A glass pane in the wall of an 80 °C water bath is pressed on its seal by a metal ring, and glass and metal must not touch. The stack sits in a frame 8 mm deep with an opening of 180 x 280: first a silicone gasket of 3 mm, then the pane, 174 x 274 x 4, held central. The metal ring lies flat on the frame and has an opening of 160 x 260. Your part goes between pane and ring. Gasket and part together should be squeezed by about 20 %. The water pushes the pane outward with 80 N. The view must stay clear. There are four windows in a machine, so 120 a year.

The thickness follows from the stack. Gasket 3, pane 4 and a pad of 2 make 9 mm in a frame of 8, so 1 mm is taken out of 5 mm of rubber: 20 %. I use the same rubber as the gasket, silicone, so both give alike and stand the heat.

The pad is a plain ring cut by laser from sheet. Outside it measures 179.6 x 279.6, which drops into the frame with 0.2 mm on each side and needs no glue to stay central. Inside it is 162 x 262, 1 mm back from the metal's edge all round, which leaves it some room to bulge.

It overlaps the glass by 6 mm on every side. The water's 80 N spread over those 5200 mm² is 0.015 MPa, too little to lift the pane's load from the gasket.

The model, in CadQuery:

```python
"""Pane pad. Keeps the clamp ring off the glass."""

import cadquery as cq

WINDOW = (160, 260)
PAD_T = 2


def window_slab(t, extra, radius):
    """The window's rectangle, enlarged by extra, with round corners."""
    return (
        cq.Workplane("XY")
        .rect(WINDOW[0] + extra, WINDOW[1] + extra)
        .extrude(t)
        .edges("|Z")
        .fillet(radius)
    )


result = window_slab(PAD_T, 19.6, 4).cut(window_slab(PAD_T, 2, 4))
```
